Top skin of an outdoor robot's welded aluminium hull; 25 a year. Origin on the ground under the middle axle: x right, y forward, z up, in mm.

- Closes the hull between walls at x ±133, along (y, z): −481, 440; −330, 440; −255, 362; 185, 362; 450, 280.
- Two batteries, 229 wide and 138 long, must come out upward: one centred at y −107, the other through the nose. Covers must seal against rain.
- Roof, at (x, y): camera head (−25, −400), 32 hub, four M4 on a 44 square; M16 × 1.5 gland (96, −410); M8 post (−98, −469); M50 vent (−94, −368); rail foot, M8 at (±60, −466).
- 10 mm arm cheeks rise inside both walls, y −478 to −402.
- Mid-slope behind the batteries: M16 × 1.5 sockets at x −60 and −20, M22 × 1.5 fuse at 112.
- Two 6 mm lugs, 30 apart about x 52, rise from a beam below, y 88 to 158.

One folded sheet follows the whole top line with three bends, so no weld crosses the roof. I choose 5 mm 5052, which folds at an 8 mm inside radius and welds to the walls. At that thickness M4 cover screws get seven turns of thread, and the gland and sockets three, so they need no nuts. The rail's M8 screws carry more and get clinched nuts.

Both hatches are 236 mm wide, leaving 3.5 mm either side of a battery. The main one is 294 mm long. The nose one, 226 mm along the slope, gives about 216 mm in plan for a 138 mm battery. Eight screws round each press its cover on a gasket. The covers lap the hatches by 18 mm, across the seams with the walls and 1 mm over the lugs' slots, so the welds there are ground flush.

Notches with 0.5 to 3 mm to spare let the cheeks through, and sealant closes the gaps. Each lug gets a slot 5 mm larger all round, which takes up welding errors and is then welded shut. The outline and holes are laser-cut flat, before folding, all but the vent's: its edge lies 7 mm from a bend, which would pull it out of round, so it is cut afterwards. Threads are tapped in a jig.

The model, in build123d:

```python
"""Deck."""

from math import acos, atan2, cos, degrees, dist, radians, sin, tan
from build123d import *

def polar(r, angle, centre=(0, 0)):
    return centre[0] + r * cos(radians(angle)), centre[1] + r * sin(radians(angle))


WALL, WALL_BEND = 5, 8
HULL_IN = 133
STERN = -481
NOSE = 455
DECK = 362
TOWER = 440
DECK_LINE = [(STERN, TOWER), (-330, TOWER), (-255, DECK), (185, DECK), (NOSE - WALL, 280)]
HATCH_HALF = 118
HATCH_SCREW = 8
MAIN_HATCH_Y, MAIN_HATCH = -81, 294
NOSE_HATCH_DOWN, NOSE_HATCH = 138, 226
TRUNK_GLAND = (96, -410)
REAR_HEAD = (-25, -400)
TETHER_POST = (-98, -469)
DECK_FITTINGS = {"Tether socket": (-60, 16), "Charge socket": (-20, 16), "Arm fuse": (112, 22)}  # x and thread
AIR_OUTLET = (-94, -368)
VENT_THREAD = 50
DECK_LUG = (-18, 52)
LUG_WELD = 5
CLINCH_HOLE = {4: 5.4, 6: 8.75, 8: 10.5}
RAIL_SCREWS = [(-60, -466), (60, -466)]
SHOULDER = (-440, 485)
CHEEK_T = 10
CHEEK_HALF = 38
LUG_T = 6
LUG_GAP = 30
DECK_PIN = (106, 403)
LIFT_X = 52
HEAD_SCREWS = 44


def at_x(x):
    """Sketch plane (y, z), facing right."""
    return Plane.YZ.offset(x)


def at_z(z):
    return Plane.XY.offset(z)


def grid(w, h, centre=(0, 0)):
    return [(centre[0] + a * w / 2, centre[1] + b * h / 2) for a in (-1, 1) for b in (-1, 1)]


def rect(x0, x1, y0, y1, r=0):
    return [(x0, y0, r), (x1, y0, r), (x1, y1, r), (x0, y1, r)]


def centred(w, h, r=0, centre=(0, 0)):
    return rect(centre[0] - w / 2, centre[0] + w / 2, centre[1] - h / 2, centre[1] + h / 2, r)


def rounded_path(corners, radii, closed):
    """Lines through the corners, with an arc at each corner that has a radius."""
    spans = []
    for k, (p, r) in enumerate(zip(corners, radii)):
        if not r:
            spans.append((p, None, p))
            continue
        a, b = (corners[k - 1] - p).normalized(), (corners[(k + 1) % len(corners)] - p).normalized()
        half = acos(a.dot(b)) / 2
        spans.append((p + a * (r / tan(half)), p + (a + b).normalized() * (r / sin(half) - r), p + b * (r / tan(half))))
    edges = []
    for k, (start, middle, end) in enumerate(spans):
        if middle is not None:
            edges.append(Edge.make_three_point_arc(start, middle, end))
        onward = spans[(k + 1) % len(spans)][0]
        if (closed or k + 1 < len(spans)) and (onward - end).length > 1e-6:
            edges.append(Edge.make_line(end, onward))
    return Wire(edges)


def outline(points):
    """A sketch from corners (a, b) or (a, b, radius)."""
    return Face(rounded_path([Vector(*p[:2]) for p in points], [p[2] if len(p) > 2 else 0 for p in points], True))


def pad(plane, points, depth, mode=Mode.ADD):
    return extrude(plane * outline(points), depth, dir=plane.z_dir, mode=mode)


def pocket(plane, points, depth):
    pad(plane, points, -depth, Mode.SUBTRACT)


def bosses(plane, d, height, spots=((0, 0),), mode=Mode.ADD):
    extrude([plane * (Pos(*s) * Face(Wire.make_circle(d / 2))) for s in spots], height, dir=plane.z_dir, mode=mode)


def holes(plane, d, depth, spots=((0, 0),)):
    bosses(plane, d, -depth, spots, Mode.SUBTRACT)


def folded(plane, line, t, r, width):
    """Sheet that lies to the right of the line, with inside radius r at each fold."""
    ways = [degrees(atan2(b[1] - a[1], b[0] - a[0])) for a, b in zip(line, line[1:])]
    near, far = [], []
    for p, before, after in zip(line, ways[:1] + ways, ways + ways[-1:]):
        turn = (after - before + 180) % 360 - 180
        near.append((*p, turn and (r if turn > 0 else r + t)))
        far.append((*polar(t / cos(radians(turn / 2)), before + turn / 2 - 90, p), turn and (r + t if turn > 0 else r)))
    pad(plane, near + far[::-1], width)


def slope(a, b, along):
    """The plane of the deck between two of its corners, with its origin so far from the first."""
    angle = degrees(atan2(b[1] - a[1], b[0] - a[0]))
    return Plane(Location((0, *polar(along, angle, a)), (angle, 0, 0)))


MAIN_HATCH_PLANE = Plane((0, MAIN_HATCH_Y, DECK))
NOSE_HATCH_PLANE = slope(*DECK_LINE[3:], NOSE_HATCH_DOWN)
SOCKET_PLANE = slope(*DECK_LINE[1:3], dist(*DECK_LINE[1:3]) / 2)


def hatch_screws(length):
    x, y = HATCH_HALF + HATCH_SCREW, length / 2 + HATCH_SCREW
    return [(a * x, b * (y - 14)) for a in (-1, 1) for b in (-1, 0, 1)] + [(0, y), (0, -y)]


with BuildPart() as p:
    folded(at_x(-HULL_IN), DECK_LINE, WALL, WALL_BEND, 2 * HULL_IN)
    for plane, length in ((MAIN_HATCH_PLANE, MAIN_HATCH), (NOSE_HATCH_PLANE, NOSE_HATCH)):
        pocket(plane, centred(2 * HATCH_HALF, length, 6), WALL)
        holes(plane, 4, WALL, hatch_screws(length))
    for side in (-1, 1):  # notches for the shoulder cheeks
        pocket(at_z(TOWER), rect(side * (HULL_IN - CHEEK_T - 0.5), side * HULL_IN, STERN, SHOULDER[0] + CHEEK_HALF + 1), WALL)
    holes(at_z(TOWER), 34, WALL, [REAR_HEAD])
    holes(at_z(TOWER), 4.5, WALL, grid(HEAD_SCREWS, HEAD_SCREWS, REAR_HEAD))
    holes(at_z(TOWER), 16, WALL, [TRUNK_GLAND])  # M16 x 1.5
    holes(at_z(TOWER), 9, WALL, [TETHER_POST])
    holes(at_z(TOWER), VENT_THREAD + 0.5, WALL, [AIR_OUTLET])
    holes(at_z(TOWER), CLINCH_HOLE[8], WALL, RAIL_SCREWS)
    for x, d in DECK_FITTINGS.values():  # pitch 1.5
        holes(SOCKET_PLANE, d, WALL, [(x, 0)])
    for side in (-1, 1):  # the lugs stand on the beam, and these slots are welded shut round them
        middle = (LIFT_X + side * (LUG_GAP + LUG_T) / 2, DECK_PIN[0] + sum(DECK_LUG) / 2)
        pocket(at_z(DECK), centred(LUG_T + 2 * LUG_WELD, DECK_LUG[1] - DECK_LUG[0] + 2 * LUG_WELD, LUG_WELD, middle), WALL)

result = p.part
```
